Between the steering wheel and a universal joint we need a shaft. Distances run along its axis from the joint's centre.

The joint's sleeve has a 20 mm bore and holds the shaft from 26 to 50 mm. A bearing with a 20 mm bore and a grub screw sits at 313 to 345 mm, its balls at 324 mm. The wheel's hub, also bored 20 mm, covers 578 to 614 mm. Sleeve and hub may be drilled.

A driver heaving against the steering stop puts in 45 N m. Climbing aboard, he may pull sideways on the rim with 500 N, at 623 mm. The wheel must never slip or come off. The shaft is indoors, under a cover. Volume: 2,000 a year.

All three bores are 20 mm, so a plain bright bar fits them as drawn, with no turning. It is sawn to 588 mm, from 26 to 614 mm, and fills both the sleeve and the hub.

The sideways pull decides the material. 500 N acts 299 mm beyond the bearing: 150 N m / 785 mm³ = 190 MPa. C45 carries that with a margin.

For the torque I use a 6 mm cross pin at each end, in reamed holes at 40 and 596 mm. The hub's pin is in the middle of its length. At 45 N m each shear face carries 45 / 0.020 = 2,250 N, or 80 MPa. A pin also holds the wheel on lengthwise, which a clamp might not. Both holes lie where bending is low.

Zinc plating guards against damp.

The model, in FreeCAD:

```python
"""Upper shaft."""

import FreeCAD as App
import Part
from FreeCAD import Vector

SHAFT_D = 20
YOKE_SEAT = 26
YOKE_PIN = 40
WHEEL_HUB = 578
WHEEL_PIN = 596

UPPER_SHAFT = (YOKE_SEAT, WHEEL_HUB + 36, (YOKE_PIN, WHEEL_PIN))


def shaft(start, end, pins):
    body = Part.makeCylinder(SHAFT_D / 2, end - start, Vector(0, 0, start))
    for z in pins:
        body = body.cut(Part.makeCylinder(3, 2 * SHAFT_D, Vector(0, -SHAFT_D, z), Vector(0, 1, 0)))
    return body


result = shaft(*UPPER_SHAFT)
Part.show(result)
```
